All leads and the air line must unplug at the back of the robot's base. Please design what holds their sockets; we need 60 a year.

Measure from the base's centreline and the floor. The base plate's rear edge is 20 mm thick, with its top 145 mm up. It has three M6 threads at 0 and ±130 mm, 135 mm up. Foot soles 15 mm high begin 147 mm to each side.

It carries:
- a signal connector: cut-out 86 x 35, M4 screws on 103 x 32, body 113 x 43
- a power connector: cut-out 112 x 35, M4 screws on 130 x 32, body 140 x 43
- an M20 air bulkhead with a 36 mm square shut-off valve on it
- an M6 earth screw

People pull plugs by hand here, and the hall is dusty.

A flat plate under the base plate's edge does the job: S235, 5 mm thick, 310 x 130, laser-cut, drilled, tapped and painted. It hangs from the three M6 screws, 10 mm below its top edge, so it ends flush with the base plate. Its lower edge is 15 mm above the floor, level with the tops of the soles. Square corners would leave no gap there: the plate reaches 155 mm to each side, 8 mm over the soles, and a welded foot may well be 1 mm short, while the M6 holes give only 0.3 mm. So both lower corners are cut off at 45 degrees, 12 mm each way, which leaves 4 mm above the soles' edges.

All three sockets sit in one row, 30 mm above the lower edge. The connector bodies are 9.5 mm apart, and the shut-off valve clears the signal connector by 2.5 mm. That row is what sets the width.

The 5 mm thickness gives the M4 screws seven turns of thread, so no nuts are needed behind. The air bulkhead screws into an M20 x 1.5 thread, drawn as a 20 mm hole. The earth screw's 6.6 mm hole sits above the power connector, where a key reaches it. It takes a nut behind. Toothed lock washers under that nut and under the heads of the three M6 screws bite through the paint, so that plate and base are earthed.

The part in build123d (millimetres):

```python
"""Connector plate, seen from behind the robot: x from the base's centreline, y up from the plate's lower edge (15 above the floor), z = 0 against the base plate's edge."""

from collections import namedtuple
from build123d import *

def corners_of(across, along, at=(0, 0)):
    return [(at[0] + i * across / 2, at[1] + j * along / 2) for i in (-1, 1) for j in (-1, 1)]


def row_of(pitch, count, middle=0):
    return [middle + pitch * (k - (count - 1) / 2) for k in range(count)]


CLEAR = {4: 4.5, 5: 5.5, 6: 6.6, 8: 9, 10: 11, 12: 13.5, 16: 17.5}  # ISO 273 clearance holes
GLAND_THREAD = (20, 1.5)
BASE_T = 20
PANEL_W, PANEL_H, PANEL_T, PANEL_CUT = 310, 130, 5, 12  # connector plate at the back; the cut is off its lower corners, over the foot soles
PANEL_SCREWS = [(x, PANEL_H - BASE_T / 2) for x in row_of(130, 3)]
PANEL_ROW, AIR_INLET_X, EARTH_AT = 30, -137, (110, 72)
Connector = namedtuple("Connector", "x size cut screws")  # heavy-duty connectors of two sizes, so that neither lead fits the other's
SIGNAL_16B, POWER_24B = Connector(-60, (113, 43), (86, 35), corners_of(103, 32)), Connector(76, (140, 43), (112, 35), corners_of(130, 32))


def on(place, points, z=0):
    return [place * Pos(x, y, z) for x, y in points]


def holes(points, d, face=Location(), depth=None):
    with Locations(*on(face, points)):
        Hole(d / 2, depth)


with BuildPart() as plate:
    with BuildSketch() as shape:
        with Locations((0, PANEL_H / 2)):
            Rectangle(PANEL_W, PANEL_H)
        fillet(shape.vertices().group_by(Axis.Y)[-1], PANEL_T)
        chamfer(shape.vertices().group_by(Axis.Y)[0], PANEL_CUT)
        for kind in (SIGNAL_16B, POWER_24B):
            with Locations((kind.x, PANEL_ROW)):
                RectangleRounded(*kind.cut, PANEL_T / 2, mode=Mode.SUBTRACT)
    extrude(amount=PANEL_T)
    holes(PANEL_SCREWS + [EARTH_AT], CLEAR[6])
    for kind in (SIGNAL_16B, POWER_24B):
        holes(kind.screws, 4, Pos(kind.x, PANEL_ROW))
    holes([(AIR_INLET_X, PANEL_ROW)], GLAND_THREAD[0])

result = plate.part
```
